- Job: steadies the upper end of a camera's upright in front of a robot's forearm, on the arm's −y side.
- Datum: tool shaft's axis; z = 0 on the forearm's underside; x toward the elbow.
- Lower mount: a vertical face at y = −57 with M3 threads at x = −15 and 2, z = −3.
- Upper mount: the upright's side at y = −28 with one M3 thread at x = −54, z = 103.
- All threads enter along y and are 8 mm deep.
- Between them stands the forearm's cover, round about the datum axis: radius 50 at z = 2, 48.5 at z = 36, and 44.5 above that. Behind the axis it widens, to y = −54 at x = 15, z = 2. Stay outside it.
- Load: 20 N at the upper end in any direction, reversing with each move.
- 3,000 needed yearly, for indoor use.

The two mounting faces are parallel but 29 mm apart, so a flat strip with two opposite bends joins them. The bends lie at about z = 16 and 88, which gives a lean of 22°. Starting the slant this high carries the strip over the edge of the cover's wider lower part.

The sheet is 3 mm thick 5052-H32, which bends round an inside radius of one thickness without cracking. If the strut had to take the 20 N sideways by itself, the weakest section, beside the lower end of its slot, would see 20 × 75 / 34 = 44 MPa. The alloy yields at about 190, but the load reverses with each move, so its fatigue strength of about 115 is the limit. Even if the slot's round end doubles the stress, 88 MPa stays below that.

The foot is 34 mm wide and takes two screws, so the strut can't pivot there. The top ends in an eye of 11 mm radius round its one screw. A 6 mm slot runs along the slant and stays clear of both bends. Holes are 3.4 mm.

CAD program (FreeCAD, mm):

```python
"""Near strut."""

import math
import FreeCAD as App
import Part
from FreeCAD import Vector

CLEAR = {3: 3.4, 4: 4.5, 6: 6.6, 8: 9}


def polar(r, angle, about=(0, 0)):
    return about[0] + r * math.cos(math.radians(angle)), about[1] + r * math.sin(math.radians(angle))


YOKE_T = 6
YOKE_W = 114
YOKE_EDGE_HOLES = (-15, 2, 19, 36)
UPRIGHT_W = 56
STRUT_T, STRUT_BENDS, STRUT_FOOT, STRUT_EYE, STRUT_EYE_R = 3, (16, 88), (-21, 13, -7.5), (-54, 103), 11


def rise(run, angle):
    return run * math.tan(math.radians(angle))


STRUT_JOG = (YOKE_W - UPRIGHT_W) / 2
STRUT_LEAN = math.degrees(math.atan2(STRUT_JOG, STRUT_BENDS[1] - STRUT_BENDS[0]))
STRUT_SETBACK = rise(1.5 * STRUT_T, STRUT_LEAN / 2)  # inside radius one thickness
STRUT_ARC = math.radians(STRUT_LEAN) * STRUT_T * 1.38
STRUT_SLANT = math.hypot(STRUT_JOG, STRUT_BENDS[1] - STRUT_BENDS[0]) - 2 * STRUT_SETBACK
STRUT_LINES = (STRUT_BENDS[0] - STRUT_SETBACK + STRUT_ARC / 2, STRUT_BENDS[0] - STRUT_SETBACK + 1.5 * STRUT_ARC + STRUT_SLANT)
STRUT_STRETCH = STRUT_LINES[1] + STRUT_ARC / 2 - STRUT_BENDS[1] - STRUT_SETBACK


def slot(w, centres, point, angle):
    """A slot through the sheet, centred on point."""
    x, r, z = centres / 2, w / 2, -STRUT_T
    wire = Part.Wire([
        Part.LineSegment(Vector(-x, -r, z), Vector(x, -r, z)).toShape(),
        Part.Arc(Vector(x, -r, z), Vector(x + r, 0, z), Vector(x, r, z)).toShape(),
        Part.LineSegment(Vector(x, r, z), Vector(-x, r, z)).toShape(),
        Part.Arc(Vector(-x, r, z), Vector(-x - r, 0, z), Vector(-x, -r, z)).toShape(),
    ])
    solid = Part.Face(wire).extrude(Vector(0, 0, 2 * STRUT_T))
    solid.Placement = App.Placement(Vector(point[0], point[1], 0), App.Rotation(Vector(0, 0, 1), angle))
    return solid


def strut_blank():
    """The flat sheet, centred on its thickness."""
    (front, rear, bottom), eye = STRUT_FOOT, (STRUT_EYE[0], STRUT_EYE[1] + STRUT_STRETCH)
    points = [(front, bottom), (rear, bottom), (rear, -1), polar(STRUT_EYE_R - 5, 20, eye), polar(STRUT_EYE_R - 1, 200, eye), (front, -1)]
    outline = Part.makePolygon([Vector(x, y, -STRUT_T / 2) for x, y in points + points[:1]])
    blank = Part.Face(outline).extrude(Vector(0, 0, STRUT_T))

    disc = Part.makeCylinder(STRUT_EYE_R, STRUT_T, Vector(eye[0], eye[1], -STRUT_T / 2))
    disc.rotate(Vector(eye[0], eye[1], 0), Vector(0, 0, 1), -70)  # keeps the seam inside the sheet
    blank = blank.fuse(disc).removeSplitter()

    cuts = [slot(6, 52, (-31, 52), 117)]
    for x, y in [eye] + [(x, -YOKE_T / 2) for x in YOKE_EDGE_HOLES[:2]]:
        cuts.append(Part.makeCylinder(CLEAR[3] / 2, 2 * STRUT_T, Vector(x, y, -STRUT_T)))
    return blank.cut(cuts)


def make_near_strut():
    """Foot, slant and eye, with the two bends between them."""
    blank, (low, high), half = strut_blank(), STRUT_LINES, STRUT_ARC / 2
    foot = App.Placement(Vector(0, -(YOKE_W + STRUT_T) / 2, 0), App.Rotation(Vector(1, 0, 0), 90))

    def bent(frame, line, side, share):
        pivot = Vector(0, 0, side * 1.5 * STRUT_T)
        turn = App.Rotation(Vector(1, 0, 0), side * share * STRUT_LEAN)
        back = App.Placement(Vector(0, half - line - share * STRUT_ARC, 0), App.Rotation())
        return frame * App.Placement(Vector(0, line - half, 0), turn, pivot) * back

    def strip(start, end):
        box = Part.makeBox(300, end - start, 2 * STRUT_T, Vector(-150, start, -STRUT_T))
        return blank.common(box).Solids[0]

    slant = bent(foot, low, -1, 1)
    pieces = [strip(-20, low - half).transformed(foot.toMatrix())]
    for frame, line, side, end in ((foot, low, -1, high - half), (slant, high, 1, 200)):
        sections = []
        for share in (0, 0.5, 1):
            face = min(strip(line - half + share * STRUT_ARC, end).Faces, key=lambda f: f.CenterOfMass.y)
            sections.append(face.OuterWire.transformed(bent(frame, line, side, share).toMatrix()))
        pieces.append(Part.makeLoft(sections, True, False))
        pieces.append(strip(line + half, end).transformed(bent(frame, line, side, 1).toMatrix()))
    return pieces[0].multiFuse(pieces[1:]).removeSplitter()


result = make_near_strut()
Part.show(result)
```
